This tapering rear fuselage section of an unmanned aircraft carries the tail, its servos and the pusher's cowl; 50 are needed a year. From the belly's centre at the front joint, where the fuselage is 170 wide and 260 high, the bulkhead's rear face is 4 mm aft, with M4 bolts at y ±74, 156 and 179 up, and y ±44, 18 up; the cowl, about 125 by 185, joins 290 aft on M3 screws at y ±28, 50 and 198 up; and the servo frame seats 150 aft, on M3 screws at y ±26, 213 up, and y ±65, 118 up. Tail halves meet it at y ±88 on a 12 mm cross tube 136 aft, 8 mm pins 111 aft and 5 mm elevator rods 207 aft, all 171 up; a 10 mm fin spar and a 5 mm rudder rod, both leaning 5° aft, pass 131 aft, 252 up and 195 aft, 246 up; each tail half lifts 60 N and the pusher thrusts 60 N. The bulkhead's bolts enter melted-in M4 x 6 inserts for 5 mm holes, the cowl's and servo frame's screws M3 x 4 inserts for 4 mm holes. M3 screws lock the elevators' couplings from below, 207 aft at y ±61, and from the right (+y) the rudder's coupling, 193 aft and 222 up, and the fin spar, 128 aft and 218 up. A 1.2 mm roof cover, flush with the skin, ends 0.3 mm ahead of the front joint. Two door servos on the bulkhead reach 33 aft into the cone, at y ±60 to ±80, 92 to 146 up.

Sockets on three axes, screw bosses and a double-curved skin have to come in one light piece, and 50 a year would not repay a mould. I sinter it from PA12, then smooth and paint it, masking the bores.

The skin is 1.4 mm. Material is added only where load enters: a thicker rim and bosses at the bulkhead, and bosses for the cowl and servo frame. Sleeves with walls of 2.9 mm hold the cross tube, the pins and the fin spar. A 3 mm arch ties the fin socket to the skin, so that side load on the fin doesn't rock it.

Short solid aerofoil stubs lead from the skin out to the tail halves. The tube's bore is 12.2 mm, so the tube can be drawn out sideways to let the servo frame pass. Holes of 6 and 7 mm admit keys to the coupling screws and the fin's screw. A stepped lip at the front lies under the neighbouring cover.

The part in build123d (millimetres):

```python
"""Tail cone, in the aircraft's coordinates: x runs aft, y to the right, z up. The belly's centre at the front joint lies at x 1700, y 0, z 172."""

import math
from bisect import bisect
from build123d import *

CENTRE, BAY_FRONT, BAY_REAR, COWL_FRONT, TAIL_END = 1000, 300, 1700, 1990, 2160
HALF = 85
BELLY = 172
SEAM = 368
SHOULDER = 383
TUCK = 0.8  # the covers' skirts lean in by this much, for draft
SHELL = 1.4
RIM = 4.6
HULL = [  # x, half width, heights of keel, chine, shoulder and crown, fullness and lean of the crown, fullness of the belly
    (54, 4, 244, 248, 250, 254, 0.41, 0.0, 0.41),
    (70, 16, 239, 247, 270, 281, 0.42, 0.3, 0.45),
    (100, 35, 234, 246, 298, 315, 0.42, 0.3, 0.45),
    (150, 58, 226, 246, 332, 356, 0.42, 0.3, 0.45),
    (200, 74, 206, 244, 356, 385, 0.42, 0.3, 0.5),
    (250, 82, 184, 236, 372, 404, 0.44, 0.28, 0.6),
    (BAY_FRONT, HALF, BELLY, 222, SHOULDER, 417, 0.46, 0.25, 0.72),
    (400, HALF, BELLY, 222, SHOULDER, 434, 0.52, 0.14, 0.72),
    (550, HALF, BELLY, 222, SHOULDER, 450, 0.62, 0.07, 0.72),
    (700, HALF, BELLY, 222, SHOULDER, 461, 0.66, 0.055, 0.72),
    (CENTRE, HALF, BELLY, 222, SHOULDER, 467, 0.68, 0.055, 0.72),
    (1300, HALF, BELLY, 222, SHOULDER, 461, 0.66, 0.055, 0.72),
    (1500, HALF, BELLY, 222, SHOULDER, 450, 0.62, 0.055, 0.72),
    (BAY_REAR, HALF, BELLY, 222, SHOULDER, 432, 0.54, 0.055, 0.72),
    (1790, 82, 174, 234, 368, 421, 0.5, 0.04, 0.68),
    (1900, 74, 184, 254, 354, 406, 0.47, 0.02, 0.62),
    (2000, 61, 206, 274, 336, 386, 0.44, 0.0, 0.54),
    (2080, 47, 235, 291, 322, 364, 0.42, 0.0, 0.46),
    (TAIL_END, 27, 281, 307, 309, 335, 0.41, 0.0, 0.41),
]
LONGERON_TOP = 378
FRAME_T = 4
END_BOLT_ZS = (328, 351)
END_BOLTS, BELLY_BOLTS = [(s * 74, z) for s in (-1, 1) for z in END_BOLT_ZS], [(-44, 190), (44, 190)]  # y, z
COWL_BOLTS = [(s * 28, z) for s in (-1, 1) for z in (222, 370)]  # y, z
ROD_D = 5
FLAP = 48
FLAP_R = 5.5
WEDGE = 0.102
DROOP = 3
SKIN_END = -4
GLUE = 0.1
WING_L = 1600
WING = [(0, 185, 20.3, 13.2), (800, 185, 20.3, 13.2), (1060, 174, 19.3, 12.6), (1310, 151, 17.4, 11.4), (WING_L, 116, 14.4, 9.6)]
PIN_8 = 8
PIN_8_L = 40
PIN_8_THREAD = 29
TAIL_X = 1907
TAIL_Y = 88
TAIL_Z = 343
TAIL_COLLAR = 10
TAIL_L = 500
TAIL = [(0, 119, 9.5, 9.5), (TAIL_L, 105, 8.5, 8.5)]
TAIL_SPAR_D = 12
TAIL_SPAR_X = -71
TAIL_PIN_X = -96
FIN_X = 1895
FIN_Z = 418
FIN_LEAN = 5
FIN_SPAR_D = 10
FIN_SPAR_X = -64
FIN_SPIGOT = 46
FIN_SCREW = -34
ELEVATOR_SERVO_Y = 37.5
RUDDER_SERVO_Y = -47.5
SERVO_FRAME_X = 1850
SERVO_FRAME_BOLTS = [(s * y, z) for y, z in ((26, 385), (65, 290)) for s in (-1, 1)]  # y, z
THRUST_Z = 308
SPLINE_TOP = 15.4
ADD = Mode.ADD
CUT = Mode.SUBTRACT
SIDES = (-1, 1)


def facing(at, z, x=None):
    return Plane(at, z_dir=z, x_dir=x).location


def block(x0, x1, y0, y1, z0, z1, mode=ADD):
    """Adds a box between these faces to the open part, or cuts it."""
    with Locations(((x0 + x1) / 2, (y0 + y1) / 2, (z0 + z1) / 2)):
        Box(abs(x1 - x0), abs(y1 - y0), abs(z1 - z0), mode=mode)


def rounds(starts, way, d, length, mode=ADD):
    """Adds round bosses that run from each start along way."""
    with Locations(*[facing(start, way) for start in starts]):
        Cylinder(d / 2, length, align=(Align.CENTER, Align.CENTER, Align.MIN), mode=mode)


def holes(starts, way, d, length):
    rounds(starts, way, d, length, CUT)


def between(rows, at):
    """The row at this station, on curves through the given rows that never overshoot them."""
    rates = [[(v - u) / (b[0] - a[0]) for u, v in zip(a, b)] for a, b in zip(rows, rows[1:])]
    slopes = [rates[0], *([2 * p * q / (p + q) if p * q > 0 else 0 for p, q in zip(a, b)] for a, b in zip(rates, rates[1:])), rates[-1]]
    k = min(max(bisect([r[0] for r in rows], at) - 1, 0), len(rows) - 2)
    h = rows[k + 1][0] - rows[k][0]
    t = (at - rows[k][0]) / h
    return [(1 + 2 * t) * (1 - t) ** 2 * a + t * (1 - t) ** 2 * h * p + t * t * (3 - 2 * t) * b + t * t * (t - 1) * h * q for a, b, p, q in zip(rows[k], rows[k + 1], slopes[k], slopes[k + 1])]


def stations(a, b, step):
    count = max(round((b - a) / step), 1)
    return [a + (b - a) * k / count for k in range(count + 1)]


def arch(x, w, side, crown, full, lean):
    """Two conics from (+w, side) over the crown to (-w, side)."""
    weight, corner, half = full / (1 - full), w * (1 - lean), []
    for k in range(9):
        t = (1 - math.cos(math.pi * k / 8)) / 4 + k / 16
        a, b, c = (1 - t) ** 2, 2 * t * (1 - t) * weight, t * t
        half.append(((a * w + b * corner) / (a + b + c), (a * side + (b + c) * crown) / (a + b + c)))
    return Edge.make_spline([*(Vector(x, y, z) for y, z in half), *(Vector(x, -y, z) for y, z in half[-2::-1])], parameters=list(range(17)))


def arches(x, inset):
    """Crown and belly of the hull at x, so far inside its skin."""
    row, ahead = between(HULL, x), between(HULL, x + 1)
    _, w, keel, chine, shoulder, top, full, lean, belly = row
    w, keel, top = (size + way * inset * math.hypot(1, ahead[i] - row[i]) for size, way, i in ((w, -1, 1), (keel, 1, 2), (top, -1, 5)))
    return arch(x, w - TUCK * w / HALF, shoulder - inset * lean, top, full, lean), arch(x, w, chine, keel, belly, 0)


def hull(x0, x1, inset=0.0, step=16):
    sections = [arches(x, inset) for x in stations(x0, x1, step)]
    return Solid.make_loft([Wire([top, Edge.make_line(top @ 1, low @ 1), low, Edge.make_line(low @ 0, top @ 0)]) for top, low in sections])


def hood(x, inset, foot):
    """The crown at x with its skirts down to the height foot, from +y to -y."""
    top = arches(x, inset)[0]
    flare = TUCK * (SHOULDER - foot) / (SHOULDER - SEAM)
    return [Edge.make_line((x, (top @ 0).Y + flare, foot), top @ 0), top, Edge.make_line(top @ 1, (x, (top @ 1).Y - flare, foot))]


def band(x0, x1, outer, inner, foot=SEAM):
    """A length of the upper skin, between two insets."""
    pairs = [(hood(x, outer, foot), hood(x, inner, foot)) for x in stations(x0, x1, 30)]
    return Solid.make_loft([Wire([*a, Edge.make_line(a[2] @ 1, b[2] @ 1), *b[::-1], Edge.make_line(b[0] @ 0, a[0] @ 0)]) for a, b in pairs])


def lip(x, way):
    """Adds the joggled lip on which the neighbouring cover lies."""
    add(band(*sorted((x - 6 * way, x - 0.5 * way)), 0.6, 3.2, LONGERON_TOP + 1))
    add(band(*sorted((x - 3 * way, x + 10 * way)), 1.7, 3, LONGERON_TOP + 2))


def slope_of(rows, face):
    return WEDGE + face * math.tan(math.radians(DROOP)) * (rows is WING)


def flank(rows, y, face, inset=0.0):
    """Control points (x, z) of the upper (1) or lower (-1) flank at y, from the leading edge to the skin's end."""
    _, reach, up, down = between(rows, y)
    high, slope = up if face > 0 else down, slope_of(rows, face)
    aft = [(x, FLAP_R - slope * x) for x in (-0.5 * reach, -0.2 * reach, SKIN_END)]
    crest = (32 * high - 2.75 * high - 10 * aft[0][1] - 5 * aft[1][1] - aft[2][1]) / 10
    points = [(inset - reach, 0), (inset - reach, 0.55 * high - 0.5 * inset), (0.2 * inset - 0.86 * reach, crest - 1.15 * inset), *((x, z - inset) for x, z in aft)]
    return [(x, face * z) for x, z in points]


def curve(points, y=0):
    return Edge.make_bezier(*[(x, y, z) for x, z in points])


def foil(rows, y, inset=0.0, long=1.0, thick=1.0, tail=False):
    """The section at y in x and z: whole, or with an inset the room inside the skins, and with tail that in the trailing wedge too. long and thick scale it."""
    top, low = (curve([(x * long, z * thick - face * inset * (1 - thick) * bool(z)) for x, z in flank(rows, y, face, inset)]) for face in (1, -1))
    if inset and not tail:
        return Wire([top, Edge.make_line(top @ 1, low @ 1), low])
    end = (FLAP_R - (inset + 0.3) / thick) / WEDGE if inset else FLAP
    drop, edge = end * (slope_of(rows, 1) - WEDGE) * thick, 0.3 if inset else FLAP_R - FLAP * WEDGE
    a, b = (end * long, 0, edge - drop), (end * long, 0, -edge - drop)
    return Wire([top, Edge.make_line(top @ 1, a), Edge.make_line(a, b), Edge.make_line(b, low @ 1), low])


def panel(rows, y0, y1, inset=0.0):
    return Solid.make_loft([Pos(0, y, 0) * foil(rows, y, inset) for y in (y0, y1)])


def end_bosses(x, way):
    """Leaves a rim and bosses standing in a shell's room, for the bolts through a bulkhead."""
    ends = sorted((x, x + 8 * way))
    add(hull(*ends, -1) - hull(ends[0] - 1, ends[1] + 1, RIM), mode=CUT)
    for y, z in END_BOLTS:
        block(x, x + 10 * way, y - math.copysign(5, y), 1.5 * y, z - 5, z + 5, CUT)
    for y, z in BELLY_BOLTS:
        block(x, x + 10 * way, y - 5, y + 5, BELLY - 5, z + 5, CUT)


FIN_PLACE = Pos(FIN_X, 0, FIN_Z) * Rot(0, FIN_LEAN, 0) * Rot(90, 0, 0)  # the fin's y points up its hinge line, its z to the left
COUPLING_SCREW, TAIL_PIN_Y = SPLINE_TOP + 8, TAIL_Y + TAIL_COLLAR / 2 - PIN_8_THREAD


def on_fin(x, y, z=0):
    return (FIN_PLACE * Pos(x, y, z)).position


FIN_UP = on_fin(0, 1) - on_fin(0, 0)

seat, spar, pin = BAY_REAR + FRAME_T, TAIL_X + TAIL_SPAR_X, TAIL_X + TAIL_PIN_X
stub = Pos(TAIL_X, TAIL_Y, TAIL_Z) * panel(TAIL, -28, -0.2)
with BuildPart() as room:
    add(hull(BAY_REAR - 1, COWL_FRONT + 1, SHELL))
    end_bosses(seat, 1)
    for y, z in COWL_BOLTS:
        block(COWL_FRONT - 7, COWL_FRONT + 2, y - math.copysign(5, y), 2 * y, z - 5 - 15 * (z < THRUST_Z), z + 5 + 15 * (z > THRUST_Z), CUT)
    for y, z in SERVO_FRAME_BOLTS:
        block(SERVO_FRAME_X, SERVO_FRAME_X + 9, y - 4.5 - 20 * (y < -50), y + 4.5 + 20 * (y > 50), z - 4.5, z + 4.5 + 40 * (z > 350), CUT)
    holes([on_fin(FIN_SPAR_X, -FIN_SPIGOT - 2)], FIN_UP, FIN_SPAR_D + 6, FIN_SPIGOT + 10)  # the fin's socket, and the arch that stays it
    block(FIN_X + FIN_SPAR_X - 4, FIN_X + FIN_SPAR_X - 1, -HALF, HALF, 393, 430, CUT)
    for s in SIDES:  # sleeves for the tail spar and the incidence pins
        holes([(spar, s * 68, TAIL_Z)], (0, s, 0), TAIL_SPAR_D + 6, 15)
        holes([(pin, s * (TAIL_PIN_Y - 2), TAIL_Z)], (0, s, 0), PIN_8 + 6, 21)
with BuildPart() as cone:
    add(hull(BAY_REAR, COWL_FRONT))
    add([stub, stub.mirror(Plane.XZ)])
    add(room.part, mode=CUT)
    lip(BAY_REAR, -1)
    holes([(spar, -TAIL_Y, TAIL_Z)], (0, 1, 0), TAIL_SPAR_D + 0.2, 2 * TAIL_Y)
    for s in SIDES:
        holes([(pin, s * TAIL_PIN_Y, TAIL_Z)], (0, s, 0), PIN_8 + 2 * GLUE, PIN_8_L)
    holes([(TAIL_X, -TAIL_Y, TAIL_Z)], (0, 1, 0), ROD_D + 0.3, 2 * TAIL_Y)
    holes([on_fin(FIN_SPAR_X, -FIN_SPIGOT)], FIN_UP, FIN_SPAR_D + 0.2, 2 * FIN_SPIGOT)
    holes([on_fin(0, -20)], FIN_UP, ROD_D + 1, 20)
    holes([on_fin(FIN_SPAR_X, FIN_SCREW, 6)], (0, 1, 0), 3.4, 15)
    holes([on_fin(FIN_SPAR_X, FIN_SCREW, -7), on_fin(0, RUDDER_SERVO_Y + COUPLING_SCREW, -10)], (0, 1, 0), 7, HALF)  # for keys
    holes([(TAIL_X, s * (ELEVATOR_SERVO_Y + COUPLING_SCREW), TAIL_Z - 10) for s in SIDES], (0, 0, -1), 6, TAIL_Z - BELLY)
    holes([(seat, y, z) for y, z in END_BOLTS + BELLY_BOLTS], (1, 0, 0), 5, 8)
    holes([(SERVO_FRAME_X, y, z) for y, z in SERVO_FRAME_BOLTS], (1, 0, 0), 4, 7)
    holes([(COWL_FRONT, y, z) for y, z in COWL_BOLTS], (-1, 0, 0), 4, 8)

result = cone.part
```
